- Function: holds the waist drive of a small biped above its pelvis, so that the torso can bow.
- Datum: midline, hip axes' line, top of the hip yokes; y to the rear, z up.
- Drive: axis along x at y = −9, z = 32; case y −19 to 21, z 22 to 42, 26 mm over its faces. Each face has M2 threads at y −16.5 and 18.5, z 24.5 and 39.5. The output spline stands out on the left (+x).
- Below: a tray. Its floor has its top at z = 10, is flat from y = −9.3 to 29.3, and has M3 clearance holes at x ±6, y −1.5 and 17; screws come from underneath. Its front and rear walls, with inner faces at y = −11.3 and 31.3, rise to z = 18.
- The torso's fork turns outside, with inner faces at x = ±20. A 20 mm disc on the output starts at x = 17.5. On the axis, the disc's 9 mm neck reaches in to the output, and a 7 mm spacer for the fork's right bearing reaches in to the drive's back.
- Three 2.6 mm leads come down from the torso and need an anchor near y = 28, z = 29.
- Torque: 1.96 N m at stall.
- Yearly need: 100.

The drive has to be held by both faces inside a fork only 40 mm wide. A U of 2 mm 5052-H32 is 30.4 mm wide outside and leaves 0.2 mm of room on each side of the drive. A 1.6 mm pan head on the output side ends at x = 16.8, clear of the disc at 17.5.

The drive goes in from above. Its spline would catch on the left wall, so that wall has a 7 mm slot, open at the top.

The floor takes four pressed M3 nuts. The sheet is too thin for a good M3 thread, and nobody can hold a loose nut under the drive. The floor is shorter than the drive; the walls carry on forward above it.

At the rear, both walls run out into tails with slots for cable ties, set at 40° so that the leads rise without a kink. Each wall also has a 14 × 16 mm window.

The model, in build123d:

```python
"""Waist cradle. Stands on the pelvis's tray, and holds the waist servo by the threaded pillars in the corners of its face and back; the leads from the torso are tied to the tails of its walls."""

import math
from build123d import *

FRAME = 2
FIT = 0.2  # room on each side of whatever slides into a folded channel
M2_CLEAR = 2.4
CLINCH_HOLE = 4.2  # for self-clinching nuts and standoffs M3, pressed in after anodising
SERVO_L = 40
SERVO_W = 20
SERVO_NOSE = 10
LOW = 13
PILLAR_IN = 2.5
PILLARS = [(x, s * (SERVO_W / 2 - PILLAR_IN)) for x in (SERVO_NOSE - PILLAR_IN, SERVO_NOSE - SERVO_L + PILLAR_IN) for s in (1, -1)]
HUB_HOLE, SPLINE_SLOT, WINDOW_X, WINDOW_D, PLATE_RIM = 10, 7, -21, 11, 1.5
RING_W = 4
HOUSING_FLOOR = 1
HUB_COLLAR = (22, 1)
HOUSING_H = HOUSING_FLOOR + RING_W
HUB_FACE = FRAME + HOUSING_H + HUB_COLLAR[1]
PELVIS_Z = HUB_FACE - FRAME
WAIST_Y, WAIST_Z = -9, 32
CRADLE_Z, CRADLE_Y, CRADLE_SCREWS = PELVIS_Z + 2 * FRAME, (-7, 22.5), [(x, y) for x in (6, -6) for y in (-1.5, 17)]
SLOT_L, SLOT_W = 24, 3.5
SLEEVE_D = 3.6
LEAD_D = 2.6
TIE_W = 2.5
TIE_T = 1
CRADLE_TIE = (28, 29)
CRADLE_RISE = 40
CABLE_PITCH, LEAD_PITCH = SLEEVE_D + 0.2, LEAD_D + 0.2
X = Vector(1, 0, 0)
Z = Vector(0, 0, 1)


def sin(degrees):
    return math.sin(math.radians(degrees))


def tan(degrees):
    return math.tan(math.radians(degrees))


def level(z):
    return Plane.XY.offset(z)


def side(x):
    return Plane.YZ.offset(x)


def wall(t):
    extrude(amount=t / 2, both=True)


def outline(*corners):
    """A polygon through (x, y) or (x, y, corner radius)."""
    Polygon(*[c[:2] for c in corners], align=None)
    for x, y, *radius in corners:
        if radius:
            fillet(vertices().sort_by_distance((x, y))[0], radius[0])


def panel(x0, x1, y0, y1):
    outline((x0, y0), (x1, y0), (x1, y1), (x0, y1))


def holes(d, spots, about=(0, 0)):
    with Locations(about), Locations(*spots):
        Circle(d / 2, mode=Mode.SUBTRACT)


def slots(spots, angle=0, length=SLOT_L, width=SLOT_W):
    with Locations(*spots):
        SlotOverall(length, width, rotation=angle, mode=Mode.SUBTRACT)


def windows(*openings):
    for middle, size in openings:
        with Locations(middle):
            RectangleRounded(*size, 3, mode=Mode.SUBTRACT)


def servo_seat(place, open_toward=None, window=True):
    """Holes for a servo's face or back; between two fixed walls its spline enters through a slot."""
    with Locations(place):
        holes(M2_CLEAR, PILLARS)
        holes(HUB_HOLE, [(0, 0)])
        if window:
            holes(WINDOW_D, [(WINDOW_X, 0)])
        if open_toward is not None:
            Rectangle(SERVO_L, SPLINE_SLOT, rotation=open_toward, align=(Align.MIN, Align.CENTER), mode=Mode.SUBTRACT)


def tie_slots(place, width=CABLE_PITCH):
    """For a cable tie round cables of this width, which run along y."""
    with Locations(place):
        slots([(k * (width + TIE_T + 0.6) / 2, 0) for k in (1, -1)], 90, TIE_W + 2, 2)


def bend(t, start, end, leg_a, leg_b):
    """The bend between two walls whose outer faces would meet from start to end; the legs point along the walls."""
    start, run, half = Vector(start), Vector(end) - Vector(start), leg_a.get_angle(leg_b) / 2
    centre = start + (leg_a + leg_b).normalized() * (2 * t / sin(half))
    out_a, out_b = (start + leg * (2 * t / tan(half)) - centre for leg in (leg_a, leg_b))
    edge = [centre + out_a, centre + out_a / 2]
    section = Face(Wire.make_polygon([*edge, edge[1] + run, edge[0] + run]))
    revolve(section, Axis(centre, out_a.cross(out_b)), 180 - 2 * half)


x, (y0, y1), root, (tie_y, tie_z) = LOW + FIT + FRAME, CRADLE_Y, CRADLE_Z + 2 * FRAME, CRADLE_TIE
nose, low, top = WAIST_Y - SERVO_NOSE - PLATE_RIM, WAIST_Z - SERVO_W / 2 - PLATE_RIM, WAIST_Z + SERVO_W / 2 + PLATE_RIM
with BuildPart() as cradle:
    with BuildSketch(level(CRADLE_Z + FRAME / 2)):
        panel(2 * FRAME - x, x - 2 * FRAME, y0, y1)
        holes(CLINCH_HOLE, CRADLE_SCREWS)
    wall(FRAME)
    for s in (1, -1):
        bend(FRAME, (s * x, y0, CRADLE_Z), (s * x, y1, CRADLE_Z), -s * X, Z)
        with BuildSketch(side(s * (x - FRAME / 2))):
            outline((y0, root), (y1, root), (y1, tie_z - 7, 2), (tie_y + 1, tie_z - 7, 3), (tie_y + 7, tie_z + 2, 3), (y1 - 1, top, 4), (nose, top, 4), (nose, low, 4), (y0, low, 2))
            tie_slots(Pos(*CRADLE_TIE) * Rot(0, 0, 90 - CRADLE_RISE), LEAD_PITCH)
            servo_seat(Pos(WAIST_Y, WAIST_Z) * Rot(0, 0, 180), -90 if s > 0 else None, window=False)
            windows(((y0 + 14, WAIST_Z - 1), (14, 16)))
        wall(FRAME)

result = cradle.part
```
